- Pivot of a disconnector's double blade, which swings about 71° on a fixed copper tongue. The current passes through the faces of tongue and blades, so these must stay pressed together while they turn.
- An M10 bolt with a lock nut runs through the hinge.
- Stack along the bolt, from the nut's face: lever 3 mm, blade 3 mm, tongue 10 mm, blade 3 mm, lever 3 mm, then a stack of disc springs under the bolt's head. All have 12.2 mm holes.
- The springs are 11.2 mm long when free, and press with the wanted 550 N at 9 mm.
- Load across the pivot: at most 1.0 kN, from a stiff blade. The pull rod gives 250 N x 309/98 = 0.79 kN, and the jaw 0.79 x 81/262 = 0.24 kN.
- Outdoors on a pole, in rain and frost, without grease.
- 3,000 a year.

If the bolt clamped the blades directly, its torque would set both friction and contact pressure. Instead the bolt is tightened on the ends of this sleeve, and the springs press on the blades alone.

So the length matters most. The plates add up to 3 + 3 + 10 + 3 + 3 = 22 mm, and 9 mm for the springs makes 31 mm. That squeezes them by 2.2 mm, to 550 N. The sleeve is faced to that length.

The outside is 12 mm, which turns in the 12.2 mm holes. The bore is 10.1 mm for the M10 bolt, so the wall is just under 1 mm, which limits the bolt's torque. Inside the chamfers, each end face has only π/4 x (11.4² - 10.1²) = 22 mm². The usual 30 N m for an M10 bolt would give 30 N m / (0.2 x 10 mm) = 15 kN, or 680 MPa, and grade 303 yields at about 190 MPa: the sleeve would be crushed, and the springs squeezed too far. So the drawing calls for 3 N m above the lock nut's own drag. That gives 1.5 kN, or 68 MPa, and is still well over the springs' 550 N. The note that heads the model gives this torque too. The tongue bears on it with 1.0 kN / (12 x 10 mm), about 8 MPa.

Stainless steel keeps the pivot from rusting fast in the rain, and grade 303 turns and drills cleanly. The outer edges have 0.3 mm chamfers, so that it slips through the stack.

The model, in build123d:

```python
"""Hinge sleeve. The blades turn on it. The bolt is tightened on its ends, with 3 N m above the lock nut's drag. That sets the disc springs, and spares the thin wall."""

from functools import cache
from build123d import *

LEAD_IN = (0.55, 1.5)  # 20 degrees: how much the mouth of a bore opens a side, and over what length
BLADE_THICK = 3
JAW_THICK = 8
BEAD_HIGH = 1
BLADE_GAP = JAW_THICK + 2 * BEAD_HIGH
DISC_SPRINGS = (12.2, 25, 9)
HINGE_SLEEVE = (10.1, 12, BLADE_GAP + 4 * BLADE_THICK + DISC_SPRINGS[2])


def half_section(points, plane=Plane.XZ):
    """A closed outline through points (u, v) or (u, v, corner radius)."""
    with BuildSketch(plane) as section:
        with BuildLine():
            Polyline(*[point[:2] for point in points], close=True)
        make_face()
        for u, v, radius in (point for point in points if len(point) == 3):
            fillet(section.vertices().sort_by_distance((u, v, 0))[0], radius)
    return section.sketch


def stepped(start, *steps, bore=0, edge=0.5, lead_in=False):
    """Half the section of a turned piece: steps are (diameter, to z); both ends are chamfered, and the bore's mouths may have a lead-in."""
    points, z = [], start
    for diameter, to in steps:
        points += [(diameter / 2, z), (diameter / 2, to)]
        z = to
    first, last = points[0][0], points[-1][0]
    if edge:
        points = [(first - edge, start), (first, start + edge), *points[1:-1], (last, z - edge), (last - edge, z)]
    if lead_in:
        return half_section([(bore / 2, start + LEAD_IN[1]), (bore / 2 + LEAD_IN[0], start), *points, (bore / 2 + LEAD_IN[0], z), (bore / 2, z - LEAD_IN[1])])
    return half_section([(bore / 2, start), *points, (bore / 2, z)])


@cache
def make_ring(bore, outside, long, edge=0):
    with BuildPart() as ring:
        revolve(stepped(0, (outside, long), bore=bore, edge=edge), Axis.Z)
    return ring.part


result = make_ring(*HINGE_SLEEVE, 0.3)
```
